Between a robot's last drive and its tool plate sits a ring that turns with the tool, 2,000 a year. With zero on the tool's face and minus toward the arm, the drive's rims are 76 mm across and end at -34, where eight M2 screws on a 65.6 mm circle hold it; inside that circle the drive's end, 60.6 mm across, stands on to -31, then narrows to 36 mm and ends at -21.1; a collar of the drive, 80 mm across, turns with it at -52.3 to -50.3, and the fixed wrist begins at -55.9. The tool plate seats at -19 with a 70.56 mm spigot and six M3 screws on a 78 mm circle; at -25 a hand grip is held on one side by two M3 screws 15 mm apart, with a 6 mm lead passage between them, and an M8 socket with a 10 mm lock nut sits opposite. It passes up to 23 N m and carries 3 kg held 103 mm beyond the tool's face.

Everything here is concentric, so I turn it from 6061 bar, 86 mm across, and drill and tap it from three sides.

A ledge 4 mm thick is the heart of it: it lies on the drive's end face, and the eight M2 screws pass through it. Its 61 mm bore lets the drive's 60.6 mm end through, with 0.2 mm all round. Ahead of it, 3 mm of bore at 76.04 mm centres the body on the rims. Toward the wrist the bore opens to 80.8 mm, because the drive's 80 mm collar must pass.

On the tool side the bore is 70.6 mm. That leaves a 7.7 mm wall, enough for M3 threads with 2.2 mm of metal inside them. The round outside gets a flat spot face, 11.6 mm across, for the socket's lock nut.

Three grooves, 2 mm wide and 0.8 mm deep, run round the outside. Under them the wall is at its thinnest, 1.8 mm, but that part lies beyond the ledge and carries no tool load.

The model, in CadQuery:

```python
"""Flange body. Link 7: slides over the rims of the last drive, and is held by that drive's ring bolts."""

import cadquery as cq

FLANGE_REACH = 107
GAP = 0.4  # from the middle of a seam to each link
FLANGE_SEAM = 51.5
GROOVE_AT = 15
EDGE = 0.4
SLIP = 0.02
RIM, FLOOR, LAND = 38, 35, 6.5
MAIN = (50, 61, 5)
BOLTS, RING_BOLTS = 8, 32.8
BRIM = (2, 2)  # the drive's collar: how far it passes the drive's rims, and its thickness
PITCH, CLEAR = 0.5, 2.3  # pitch of the M3 threads; clearance hole of the M2 ring bolts
BODY_R, BODY_END, BODY_BOLTS, BODY_LEDGE, SOCKET_AT = 43, -19, 39, 4, -25
SOCKET_SPOT = 11.6
BODY_GROOVES, BODY_GROOVE = (-51.5, -47, -42.5), (2, 0.8)  # places; width and depth
GROOVE_EDGE = 0.3
GRIP_SCREWS = 7.5

SEAM_7 = FLANGE_SEAM - FLANGE_REACH
LEDGE_AT = SEAM_7 + GROOVE_AT + LAND

pilot, room, bore = RIM + SLIP, FLOOR + 0.3, MAIN[1] / 2
half, floor, mouth = BODY_GROOVE[0] / 2, BODY_R - BODY_GROOVE[1], RIM + BRIM[0] + 0.4
grooves = [corner for z in BODY_GROOVES for corner in ((BODY_R, z - half), (floor, z - half), (floor, z + half), (BODY_R, z + half))]

body = (
    cq.Workplane("XZ")
    .polyline([
        (mouth, SEAM_7 + GAP), (BODY_R, SEAM_7 + GAP), *grooves, (BODY_R, BODY_END), (room, BODY_END),
        (room, LEDGE_AT + BODY_LEDGE), (bore, LEDGE_AT + BODY_LEDGE), (bore, LEDGE_AT), (pilot, LEDGE_AT),
        (pilot, LEDGE_AT - 3), (mouth, LEDGE_AT - 6),
    ])
    .close()
    .revolve(360, (0, 0, 0), (0, 1, 0))
)

# sharp edges broken: the grooves, both ends, the bearing's ledge
body = (
    body.edges("%CIRCLE")
    .filter(lambda e: e.radius() > BODY_R - 0.01 and SEAM_7 + GAP + 0.1 < e.Center().z < BODY_END - 0.1)
    .chamfer(GROOVE_EDGE)
)
body = body.faces("<Z or >Z").edges().chamfer(EDGE)
body = body.edges("%CIRCLE").filter(lambda e: abs(e.radius() - bore) < 0.01).chamfer(EDGE)

# ring bolts
body = (
    body.copyWorkplane(cq.Workplane("XY", origin=(0, 0, LEDGE_AT + BODY_LEDGE)))
    .polarArray(RING_BOLTS, 180 / BOLTS, 360, BOLTS)
    .hole(CLEAR)
)

# blind M3 threads, and the drilled holes that run on under them
for size, depth in ((3, 6), (3 - PITCH, 6 + 2 * PITCH)):
    body = (
        body.copyWorkplane(cq.Workplane("XY", origin=(0, 0, BODY_END)))
        .polarArray(BODY_BOLTS, 0, 360, 6)
        .hole(size, depth)
    )

grip = cq.Workplane("XZ", origin=(0, 30, SOCKET_AT))
body = body.cut(grip.pushPoints([(GRIP_SCREWS, 0), (-GRIP_SCREWS, 0)]).circle(3 / 2).extrude(-15))
body = body.cut(grip.circle(6 / 2).extrude(-15))

# M8 socket for the hand
body = body.cut(cq.Workplane("XZ", origin=(0, -30, SOCKET_AT)).circle(8 / 2).extrude(15))
body = body.cut(cq.Workplane("XZ", origin=(0, 0.5 - BODY_R, SOCKET_AT)).circle(SOCKET_SPOT / 2).extrude(2))

result = body
```
